A cable earthing switch has three pairs of copper blades on one shaft. Neighbouring phases must be joined, so that a fault between them closes through copper and not through the steel shaft.

- The outer faces of neighbouring blade pairs look at each other across 209.4 mm.
- Blades are 25 mm wide. M6 bolts cross them on their centre line, 80 and 98 mm from the shaft's axis.
- The bolts' flanged heads, 14 mm across, or their nuts sit on the joining piece, between the phases. A socket must reach them.
- One phase's fault current passes through each joint: 20 kA for 1 s.
- The piece swings with the blades, a quarter turn (90.4 degrees). Open, the blades hang beside a steel side wall, whose face is 30 mm from the shaft's axis. The live bars are on their other side.
- Hubs on the shaft are 36 mm in diameter.
- Indoor air; 1,200 pieces a year.

Each bridge is one copper strip bent to a channel, 209.4 mm over its two flanges. These lie flat on the blades' outer faces, so the only joints are the bolted ones.

The strip is 36 × 4.76 mm, or 171 mm². At 20 kA that is 117 A/mm², and (117 × 10⁶)² × 1.75 × 10⁻⁸ / 3.45 × 10⁶ gives about 70 K in one second. Each flange covers the blade's full 25 mm width over 36 mm. Less the bolt holes, about 830 mm² of contact takes the current.

The web does not run straight across at the bolts. It is set to one side, with its inner face 21 mm from their centre line. The 14 mm heads then sit on flat metal, and a socket fits over them. When the blades are open, the web is on the wall's side, away from the live bars. Its outer face is 26 mm from the centre line, which leaves about 3 mm to the wall at the end of the swing, so the web can't be set further out.

Holes of 6.6 mm are drilled 9 mm from each edge. The bridge begins 71 mm from the shaft's axis, well clear of the hubs. The copper is laser cut, bent, tumbled and left bare.

The part in FreeCAD (millimetres):

```python
"""Star bridge. Joins the blades of two phases in copper."""

import FreeCAD as App
import Part
from FreeCAD import Vector

LINK = 4.76
CRANK = 6.35
BAR = 7.94
CLEAR = {3: 3.4, 4: 4.5, 5: 5.5, 6: 6.6, 8: 9, 10: 11, 12: 13.5}
PHASE_PITCH = 230
EARTHER_BOLTS = (-80, -98)
EARTHING_BLADE_W = 25
BRIDGE_U = (-107, -71)
BRIDGE_V = -26


def about(centre, width):
    return (centre - width / 2, centre + width / 2)


def holes(points, d, reach=4):
    """Holes along y that reach to both sides of the points."""
    return [Part.makeCylinder(d / 2, 2 * reach, p - Vector(0, reach, 0), Vector(0, 1, 0)) for p in points]


def block(x, y, z, r):
    """A box between the given limits, its two bottom edges along x rounded."""
    box = Part.makeBox(x[1] - x[0], y[1] - y[0], z[1] - z[0], Vector(x[0], y[0], z[0]))
    edges = [
        e for e in box.Edges
        if abs(e.CenterOfMass.z - z[0]) < 1e-6
        and min(abs(e.CenterOfMass.y - side) for side in y) < 1e-6
    ]
    return box.makeFillet(r, edges)


gap, top = about(0, PHASE_PITCH - BAR - 2 * CRANK), EARTHING_BLADE_W / 2
outside = block(BRIDGE_U, gap, (BRIDGE_V, top), 2 * LINK)
inside = block(
    (BRIDGE_U[0] - 1, BRIDGE_U[1] + 1),
    (gap[0] + LINK, gap[1] - LINK),
    (BRIDGE_V + LINK, top + 1),
    LINK,
)
bridge = outside.cut(inside)
bridge = bridge.cut(holes([Vector(u, y, 0) for u in EARTHER_BOLTS for y in gap], CLEAR[6], 10))

result = bridge
Part.show(result)
```
